Switches outside an air cylinder sense a ring magnet that travels with the piston. The magnet is brittle, and this part carries and shields it.

Datum: the front face, which sits on the rod's 25 mm shoulder.
- Rod spigot: 11.96 mm, through the middle.
- Piston: its flat front face lies 6.2 mm behind the datum. A nut clamps the stack with about 6 kN.
- Magnet: 38 x 29 x 4 mm, bonded ferrite, magnetised along its axis. It may bear neither clamp force nor blows.
- Bumper: a rubber ring, 26.5 to 33 mm across, meets the front face at the end of each forward stroke with up to 2.6 kN.
- Cylinder bore: 40 mm, not to be touched.
- 3,000 a year, -20 to +70 °C.

Steel round the magnet would draw its field away from the switches, so the holder is aluminium, 6061-T6, turned from bar and faced to length in a second chucking.

It is a hub with a flange. The hub, 28.6 mm across and 6.2 mm long overall, passes the clamp force from shoulder to piston. The magnet has 0.2 mm of play round the hub and 0.2 mm along it, so it is shut in but not squeezed, provided that it is centred when the nut is tightened.

The 2 mm flange takes the bumper. About 70 % of the blow lands outside the hub, some 1.1 mm out: 22 N mm per mm of rim, or 33 MPa before the corner's notch effect. A root radius of 0.4 mm eases that corner; it just clears the edge of a magnet that is centred and lies against the piston.

At 38 mm the flange covers the magnet and stays 1 mm from the bore.

The part in build123d (millimetres):

```python
"""Magnet holder."""

from build123d import *

EDGE = 0.3  # broken edges
LEAD = 0.5  # lead-in of seats and spigots, across
MAGNET_D, MAGNET_BORE, MAGNET_T, MAGNET_PLAY = 38, 29, 4, 0.2
HOLDER_FLANGE_T, HOLDER_ROOT_R = 2, 0.4  # the bumper's blow of 2.6 kN gives 60 MPa in the root
HOLDER_L = HOLDER_FLANGE_T + MAGNET_T + MAGNET_PLAY
HOLDER_HUB_D = MAGNET_BORE - 2 * MAGNET_PLAY
PISTON_BORE = 12


def half_section(*corners):
    """A turned outline from (diameter, z) corners, to be revolved about z."""
    with BuildSketch(Plane.XZ) as section:
        with BuildLine():
            Polyline(*[(d / 2, z) for d, z in corners], close=True)
        make_face()
    return section.sketch


outline = half_section(
    (PISTON_BORE + 2 * LEAD, 0), (MAGNET_D - 2 * EDGE, 0), (MAGNET_D, EDGE), (MAGNET_D, HOLDER_FLANGE_T),
    (HOLDER_HUB_D, HOLDER_FLANGE_T), (HOLDER_HUB_D, HOLDER_L - EDGE), (HOLDER_HUB_D - 2 * EDGE, HOLDER_L),
    (PISTON_BORE, HOLDER_L), (PISTON_BORE, LEAD))
with BuildPart() as holder:
    revolve(outline, Axis.Z)
    fillet(holder.faces().filter_by(Plane.XY).sort_by(Axis.Z)[1].inner_wires()[0].edges(), HOLDER_ROOT_R)

result = holder.part
```
